- Lies between the elbow housing of a welding robot and its side cover; keeps out dust, spatter and splashes.
- Datum: the elbow joint's axis; y back, z up, in mm.
- Outline of the joint, as corners (y, z, radius): (-180, 114, 12), (-148, 80, 14), (-72, 80, 20), (4, 150, 20), (4, 240, 20), (-36, 277, 20), (-180, 277, 10).
- Inner edges of the rims: 6 in from this outline on the housing, 5 on the cover, but up to 7.5 at the back, where the cover slopes and its outer edge stands 2.3 in. Both have bosses at the screws, 17 across on the housing.
- Four M5 screws at (-171, 190), (-120, 267), (-5, 195) and (-125, 89).
- Fitted gap 0.8.
- Some grease inside.
- Quantity: 100 a year.

I cut this from 1 mm NBR sheet, which stands grease and is squeezed by 20% in the 0.8 mm gap. A laser follows the seven-cornered outline without a die, which suits 100 a year.

The band is 6 mm wide all round and ends at the housing's inner edge. At the back the cover presses only its inner 3.7 mm, which still closes the joint. The screws stand 9 or 10 mm in from the edge. With 5.5 mm holes, the nearest hole begins 6.25 mm from the outline, so the full band passes outside every screw and no hole breaks the seal.

Each hole needs rubber of its own, so a Ø15 lug grows inward from the band. It leaves 4.75 mm round the hole and stays on the 17 mm boss.

The part in CadQuery (millimetres):

```python
"""Elbow gasket, drawn flat from z = 0 up: its x and y are the joint's y and z."""

import cadquery as cq

GASKET_T = 1
CLEAR = {3: 3.4, 4: 4.5, 5: 5.5, 6: 6.6, 8: 9, 10: 11, 12: 13.5, 16: 18}
ELBOW_FRONT = -180
ELBOW_BACK = 4
ELBOW_BOX = [(ELBOW_FRONT, 114, 12), (-148, 80, 14), (-72, 80, 20), (ELBOW_BACK, 150, 20), (ELBOW_BACK, 240, 20), (-36, 277, 20), (ELBOW_FRONT, 277, 10)]
ELBOW_CAP_SCREWS = [(-171, 190), (-120, 267), (-5, 195), (-125, 89)]


def outline(corners):
    """A plate through corners (u, v, radius)."""
    plate = cq.Workplane("XY").polyline([(u, v) for u, v, _ in corners]).close().extrude(GASKET_T)
    for u, v, r in corners:
        plate = plate.edges(cq.selectors.NearestToPointSelector((u, v, GASKET_T / 2))).fillet(r)
    return plate


def discs(points, d):
    return cq.Workplane("XY").pushPoints(points).circle(d / 2).extrude(GASKET_T)


def gasket(outside, inset, lug_d, screws, m):
    """A rim with lugs round its screws."""
    rim = outside.faces(">Z").wires().toPending().offset2D(-inset).cutBlind(-GASKET_T)
    lugs = discs(screws, lug_d).intersect(outside)
    return rim.union(lugs).cut(discs(screws, CLEAR[m]))


result = gasket(outline(ELBOW_BOX), 6, 15, ELBOW_CAP_SCREWS, 5)
```
